The stator core of a 1.5 kW servo motor is a stack 70 mm long; design its sheet. We need 20,000 stacks, or 2.8 million sheets, a year.

Inside turns an eight-pole magnet rotor, 68.6 mm across. Outside, an aluminium housing with a 120 H7 bore is shrunk on hot; it must still grip at 88 C and carry 21.5 N m. Aluminium outgrows the stack by 0.0014 mm per kelvin.

Twelve coils, one to a tooth, have 32 turns of wire 1.35 mm over the enamel, laid by a 2.2 mm needle that enters from the bore. The field alternates at 133 Hz at rated speed and 200 Hz at most.

Moulded insulators at both ends have three 2.5 mm pegs on a 111 mm circle, at 90, 210 and 330 degrees. At 90 degrees a screw with a 2.5 mm dog reaches in to 59 mm from the axis and sets the stack's angle. The stack must hold together while it is wound.

Iron loss at 133 to 200 Hz calls for thin insulated sheet, and 2.8 million a year for a progressive die. I use 0.5 mm M400-50A, 140 to a stack.

The outside is 120.2 ±0.055. Against 120 H7 the loosest pair is 0.110 tight, and 0.015 of that remains at 88 C. The bore is 70, which leaves 0.7 mm round the rotor.

The teeth are 9.5 wide with parallel flanks. The slots reach out to 54.8 from the axis at their middle, so the yoke is 5.3 mm there and deeper behind the teeth. The mouth is 3 mm, enough for the needle, and the shoes beside it are about 1.3 thick at their tips.

Three 3 mm holes take the pegs, and three round notches 1.5 deep take the seams that weld the stack, below the outside surface. All lie on the centre lines of teeth, where the iron is deepest. A notch 2.7 wide receives the dog.

The part in build123d (millimetres):

```python
"""Stator lamination."""

from math import cos, radians, sin
from build123d import *

STATOR_SEAT = 120
SHEET = 0.5
SHRINK = 0.2  # aluminium outgrows the stack by 0.0014 a kelvin: at nominal sizes the grip lasts to 160 C, in the loosest pair only to 98 C
STATOR_D = STATOR_SEAT + SHRINK
STATOR_BORE = 70
TEETH, TOOTH_W, TOOTH_FROM, TOOTH_TO = 12, 9.5, 37.5, 53
SLOT_STEP = 360 / TEETH
MOUTH_W, MOUTH_TO, SLOT_R, APEX_R = 3, 36.3, 0.9, 2
PIN_HOLE_D = 3
PIN_CIRCLE = 111
WELD_NOTCH_D = 3
KEY_NOTCH_W, KEY_NOTCH_AT = 2.7, 59  # for the screw's dog, which sets the stack's angle


def turn(point, angle):
    """A point turned about the origin; a corner radius goes with it."""
    x, y, a = point[0], point[1], radians(angle)
    return (x * cos(a) - y * sin(a), x * sin(a) + y * cos(a), *point[2:])


def both_sides(half, apex):
    return [*half, apex, *[(x, -y, *r) for x, y, *r in half[::-1]]]


def circle_of(d, count, start=0):
    return [turn((d / 2, 0), start + 360 * k / count) for k in range(count)]


def outline(corners, plane=Plane.XY):
    """A closed outline through (x, y) or (x, y, corner radius)."""
    with BuildSketch(plane) as sketch:
        Polygon(*[c[:2] for c in corners], align=None)
        for x, y, radius in (c for c in corners if len(c) > 2):
            fillet(sketch.vertices().sort_by_distance((x, y, 0))[0], radius)
    return sketch.sketch


def flank(along, off=0.0):
    """A point on a tooth's flank, seen from the slot beside it, whose middle is the x axis."""
    return turn((along, TOOTH_W / 2 + off), -SLOT_STEP / 2)


def slot_apex(off=0.0):
    return ((TOOTH_TO - off) / cos(radians(SLOT_STEP / 2)), 0, APEX_R - off)


SLOT = both_sides([(STATOR_BORE / 2 - 1.5, -MOUTH_W / 2), (MOUTH_TO, -MOUTH_W / 2, 0.3), (*flank(TOOTH_FROM), SLOT_R), (*flank(TOOTH_TO), SLOT_R)], slot_apex())
SLOTS = [[turn(p, SLOT_STEP * (k + 0.5)) for p in SLOT] for k in range(TEETH)]
PIN_HOLES, WELD_NOTCHES = circle_of(PIN_CIRCLE, 3, 90), circle_of(STATOR_D, 3, 30)
KEY_NOTCH = [(-KEY_NOTCH_W / 2, KEY_NOTCH_AT, 0.3), (KEY_NOTCH_W / 2, KEY_NOTCH_AT, 0.3), (KEY_NOTCH_W / 2, STATOR_SEAT / 2 + 0.6), (-KEY_NOTCH_W / 2, STATOR_SEAT / 2 + 0.6)]

with BuildPart() as sheet:
    with BuildSketch():
        Circle(STATOR_D / 2)
        Circle(STATOR_BORE / 2, mode=Mode.SUBTRACT)
        for cut in (*SLOTS, KEY_NOTCH):
            add(outline(cut), mode=Mode.SUBTRACT)
        with Locations(*PIN_HOLES):
            Circle(PIN_HOLE_D / 2, mode=Mode.SUBTRACT)
        with Locations(*WELD_NOTCHES):
            Circle(WELD_NOTCH_D / 2, mode=Mode.SUBTRACT)
    extrude(amount=SHEET)

result = sheet.part
```
